Two per bench stand, 400 a year, carry a load holder and a circuit board indoors. Heights are above the table; x is forward.

- Foot: between base plates with facing surfaces at 5.2 and 22.2. Both have slots 3.3 wide, x = -13 to 20, 3 deep. The upper plate threads down over the part.
- Top: a 3 mm plate drops on at height 185, slides 8 back until its slot, 19.8 x 3.3, spans x = -12.8 to 7, and must not lift.
- A latch hooks behind the part at x = -4.5, heights 182.2 to 184.6.
- An M4 screw at x = -17.5, height 103, holds a cross post.
- Board: 1.6 thick, front face at x = -29, resting edge at 76, top edge at 139. It enters 1.75 low, then lifts and slides in sideways.

Loads: 15 N down at x = 37; 15 N rearward on the board; 35 N sideways at height 113.5 on the pair.

Everything here lies in one plane, so it is a profile laser-cut from 3 mm birch plywood, with the face grain along its height.

The band bows back from the top plate to the board. Just below the board it is 18 mm wide, and 15 N acting 51 mm away gives about 4.7 MPa.

The foot is 45 x 17 mm, longer than the slots, so the base plates trap it; a 2.8 mm tab locates it below. On top, a hook with an 8 mm nose holds the plate with 0.15 mm of play. A square edge below the shoulder catches the latch.

Behind the board, 2 mm thick lips overlap it by 2 mm below and 1.5 mm above.

The hook decides the wood: in poplar plywood, by my estimate, it dents at about 11.5 N, short of the 15. Across its face birch is at least half as hard again, which gives about 11.5 x 1.5 = 17 N. The top plate bears the same pressure, so I ask its designer for birch plywood too, still 3 mm. Sideways, the pair bends at up to 35 x 88/2/(22 x 3²/6) = 47 MPa above the foot, which needs a test.

CAD program (CadQuery, mm):

```python
"""Upright, drawn lying flat: x is forward, y is the height above the table."""

import cadquery as cq

PLY = 3  # birch, for the hook's sake; set to each batch of sheet as measured
SLOT_PLAY = 0.3  # across a slot that takes a plywood tab
HEAD_HEIGHT = 2.2
SCREW_HOLE = 4.3
BASE_GAP = 17
LOWER_Z = HEAD_HEIGHT  # the lower screws' heads are the feet
FOOT_Z = LOWER_Z + PLY
UPPER_Z = FOOT_Z + BASE_GAP
SLOT_REAR, SLOT_FRONT = -13, 20  # long enough for the lugs to pass
WAIST_Z, WAIST_FRONT, WAIST_BACK = 102, -9, -26.5
FRONT_R, BACK_R = 140, 170
FOOT_REAR, FOOT_FRONT = -17.5, 27.5
TENON_DEPTH = 2.8  # in the lower plate
CROSS_X, CROSS_Z = -17.5, 103
SHOULDER_Z = 185
TAB_REAR, TAB_FRONT, TAB_PROUD = -4.5, 15, 5
HOOK_NOSE = 8
HOOK_PLAY = 0.15  # between the nose and the top plate
CATCH_DEPTH = 3.5  # the tab's rear edge runs on below the shoulder, a square catch for the cup's latch
LEAD_IN = 0.6  # on the tenon and under the nose
SEAT_X = -29  # the edge that the board lies against
LUG_LOW, LUG_HIGH, LUG_R, LUG_BLEND = 70, 144, 1.5, 3
LUG_SLOT = 2
LIP = 2  # thickness of the lips behind the board
LIFT_ROOM = 1.6  # above the board
LIP_TOP_GRIP, LIP_LOW_GRIP = 1.5, 2  # how far the lips reach over the board
BOARD_Z = 73
BAY_Y = 66
NOTCH_DEPTH = 3  # notches that sit on the lugs; their ends stop the board toward the far side
LEDGE_Z = BOARD_Z + NOTCH_DEPTH


def span(x0, x1, y0, y1):
    """A rectangle of the sheet between two x and two y."""
    return cq.Workplane("XY").moveTo(x0, y0).lineTo(x1, y0).lineTo(x1, y1).lineTo(x0, y1).close().extrude(PLY)


lug_rear = SEAT_X - LUG_SLOT - LIP
board_top = BOARD_Z + BAY_Y
neck, nose_z, top = TAB_FRONT - HOOK_NOSE, SHOULDER_Z + PLY + HOOK_PLAY, SHOULDER_Z + PLY + TAB_PROUD

# the bowed band
upright = (
    cq.Workplane("XY")
    .moveTo(WAIST_BACK + BACK_R, WAIST_Z)
    .circle(BACK_R)
    .extrude(PLY)
    .cut(cq.Workplane("XY").moveTo(WAIST_FRONT + FRONT_R, WAIST_Z).circle(FRONT_R).extrude(PLY))
    .intersect(span(lug_rear, FOOT_FRONT, UPPER_Z, SHOULDER_Z))
)

# the foot, trapped between the base plates, and its tenon
foot = span(FOOT_REAR, FOOT_FRONT, FOOT_Z, UPPER_Z)
tenon = (
    span(SLOT_REAR + SLOT_PLAY / 2, SLOT_FRONT - SLOT_PLAY / 2, FOOT_Z - TENON_DEPTH, FOOT_Z)
    .edges("|Z and <Y")
    .chamfer(LEAD_IN)
)
upright = upright.union(foot).union(tenon)

# the hook for the top plate
hook = (
    cq.Workplane("XY")
    .polyline([
        (TAB_REAR, SHOULDER_Z), (neck, SHOULDER_Z), (neck, nose_z), (TAB_FRONT - LEAD_IN, nose_z),
        (TAB_FRONT, nose_z + LEAD_IN), (TAB_FRONT, top), (TAB_REAR, top),
    ])
    .close()
    .extrude(PLY)
)
upright = upright.union(hook).cut(span(lug_rear, TAB_REAR, SHOULDER_Z - CATCH_DEPTH, SHOULDER_Z))

# the lugs for the board
lugs = span(lug_rear, CROSS_X, LUG_LOW, LUG_HIGH).edges("|Z and <X").fillet(LUG_R)
upright = (
    upright.union(lugs)
    .edges("|Z")
    .edges(cq.selectors.BoxSelector((SEAT_X, LUG_LOW - 1, -1), (CROSS_X, LUG_LOW + 1, PLY + 1)))
    .fillet(LUG_BLEND)
    .cut(span(SEAT_X - LUG_SLOT, SEAT_X, LEDGE_Z, board_top + LIFT_ROOM))
    .cut(span(lug_rear, SEAT_X, LEDGE_Z + LIP_LOW_GRIP, board_top - LIP_TOP_GRIP))
    .cut(cq.Workplane("XY").moveTo(CROSS_X, CROSS_Z).circle(SCREW_HOLE / 2).extrude(PLY))
)

result = upright
```
